A crawler's camera mast folds down by hand and must stop before the camera meets the working head below it.

- The mast is a flat bar, 16 mm high and 12.7 mm thick. It hinges midway between two upright support bars, and its tail extends 48 mm behind the hinge.
- The support bars' inner faces are 81.3 mm apart. Each bar is 6.35 mm thick and slopes 16.7° upward to the front.
- Each has a 5 mm hole on its centre line, 32.9 mm behind the hinge, for this part.
- The mast must stop at 40° above level, when its tail rises against the part.
- Camera and mast: 3 kg, acting up to 220 mm ahead of the hinge.
- Permanent joint; washed down often; 30 a year.

Geometry gives the diameter. At the stop, mast and support bars differ by 23.3°, so the hole's axis lies 32.9 × sin 23.3° = 13 mm from the mast's centre line. Take off half the mast's height, 8 mm, and 5 mm of radius remains: a 10 mm round bar.

The weight's moment is 6.5 N·m, and the tail touches about 30 mm from the hinge, so the push is some 215 N. At mid-span that bends the bar with 4.4 N·m, or 45 MPa, which stainless 316 bears.

It is sawn from bright bar, whose drawn surface serves as it is. Only the ends are turned, to 4.9 mm pilots. Their shoulders set the support bars 81.3 mm apart. The pilots stop 1 mm short of the outer faces, which leaves a pocket for a weld.

The model, in build123d:

```python
"""Mast stop."""

from functools import cache
from build123d import *

T6 = 6.35
EDGE = 0.5  # lead-in on turned corners


def steps(start, *runs, bore=False, edge=EDGE):
    """The (radius, z) outline of a stepped shaft or bore, from runs of (diameter, z at its end), with chamfered corners."""
    way, line, z0 = (1 if bore else -1), [], start
    for k, (d, z1) in enumerate(runs):
        proud = [not 0 <= n < len(runs) or way * (runs[n][0] - d) > 2 * edge for n in (k - 1, k + 1)]
        line += [(d / 2 + way * edge, z0), (d / 2, z0 + edge)] if proud[0] and edge else [(d / 2, z0)]
        line += [(d / 2, z1 - edge), (d / 2 + way * edge, z1)] if proud[1] and edge else [(d / 2, z1)]
        z0 = z1
    return line


FRAME_Y = 47
BAR_HOLE = 5
STOP_D = 10  # the folded mast's tail meets a bar, which keeps the camera above the raised head
MAST_STOP = steps(1 - FRAME_Y, (BAR_HOLE - 0.1, T6 - FRAME_Y), (STOP_D, FRAME_Y - T6), (BAR_HOLE - 0.1, FRAME_Y - 1))


def half_section(outside, inside=()):
    """Half the cut through a turned piece. A bore that stops short of the far end is blind."""
    first, last = outside[0][1], outside[-1][1]
    back = list(inside)[::-1] if inside and inside[-1][1] >= last else [(0, last), (0, inside[-1][1] if inside else first), *list(inside)[::-1]]
    with BuildSketch(Plane.XZ) as cut:
        Polygon(*outside, *back, align=None)
    return cut.sketch


def plain_turned(outside, inside=()):
    with BuildPart() as piece:
        revolve(half_section(outside, inside), Axis.Z)
    return piece.part


@cache
def make_mast_stop():
    return plain_turned(MAST_STOP)


result = make_mast_stop()
```
